In a small gripper, one servo closes three fingers by turning this disc through 88°, with 60 N mm lasting and 180 N mm at stall. The datum is the tip of the servo's horn, on its upright axis; the horn has two arms, 16 × 4.2 mm and 1.4 mm thick, on a 6.9 mm hub, and the servo's fixed cover lies 4.5 mm below its tip. Three arms swing on top, over washers that rest 0.7 mm above the datum, on shoulder screws with an M2 thread that reaches 4.7 mm down from there. The screws are 8.5 mm from the axis, at −52°, 68° and 188° when the disc is 5° short of shut, while the horn points to −22°. An M2 bolt on the axis clamps the disc to the horn. Five are required each year.

Each arm pushes its screw sideways with only a few newtons, 60 / (3 × 8.5) = 2.4 N when it is square to its crank, but the arm's lifted end also pries at the screw, so what matters is that the small screws hold in plastic. M2 threads want at least two diameters of PETG, and a plate that thick all over would be needless. The disc is therefore 3.2 mm thick, with 4.4 mm bosses under the pivots that bring the length to 4.6 mm and still clear the servo's cover by 0.6 mm. Their pilots are drilled to 1.7 mm.

The horn sits in a pocket, 16.3 × 4.5 mm, under a 0.7 mm roof, and the pocket's sides carry the torque. The nearest pivots are 30° from the horn's arms, which leaves 1.4 mm between pilot and pocket.

At 24 mm across, the disc has 3.5 mm from each pivot's centre to its edge. It is printed solid and top down: the face that the arms' washers rest on comes off the bed flat, and the pocket needs no support.

The part in CadQuery (millimetres):

```python
"""Servo disc. Its top face is at z = 0, so the horn's tip, the datum, is at z = -0.7."""

import cadquery as cq

SCREW_CLEAR = 2.3
LEAD_IN = 0.3
PIVOT_PILOT = 1.7
HORN_PLAY = 0.15
HORN_HUB = 6.9
HORN_L = 16
HORN_W = 4.2
FINGER_ANGLES = (0, 120, 240)
DISC_D, DISC_T, DISC_ROOF, CRANK_R, CRANK_ANGLE, HORN_ANGLE = 24, 3.2, 0.7, 8.5, -52, -22
DISC_BOSS_D, DISC_BOSS_H = 4.4, 1.4  # under the disc, for two diameters of thread at the pivots


def horn_pocket(length=HORN_L + 2 * HORN_PLAY):
    """Takes a two-armed micro servo horn."""
    hub = cq.Workplane("XY").circle(HORN_HUB / 2 + HORN_PLAY).extrude(-DISC_T)
    arms = cq.Workplane("XY").slot2D(length, HORN_W + 2 * HORN_PLAY).extrude(-DISC_T)
    return hub.union(arms)


pocket = horn_pocket().rotate((0, 0, 0), (0, 0, 1), HORN_ANGLE).translate((0, 0, -DISC_ROOF))

disc = (
    cq.Workplane("XY")
    .circle(DISC_D / 2)
    .extrude(-DISC_T)
    .cut(pocket)
    .pushPoints([(0, 0)])
    .hole(SCREW_CLEAR)
)

# the pocket's mouth, without the disc's rim
disc = disc.faces("<Z").edges().filter(lambda e: e.Length() < DISC_D).chamfer(LEAD_IN)

pivots = (
    cq.Workplane("XY")
    .polarArray(CRANK_R, CRANK_ANGLE, 360, len(FINGER_ANGLES))
    .circle(DISC_BOSS_D / 2)
    .extrude(-(DISC_T + DISC_BOSS_H))
)

result = (
    cq.Workplane("XY")
    .add(disc.val())
    .union(pivots)
    .polarArray(CRANK_R, CRANK_ANGLE, 360, len(FINGER_ANGLES))
    .cskHole(PIVOT_PILOT, PIVOT_PILOT + 2 * LEAD_IN, 90)
)
```
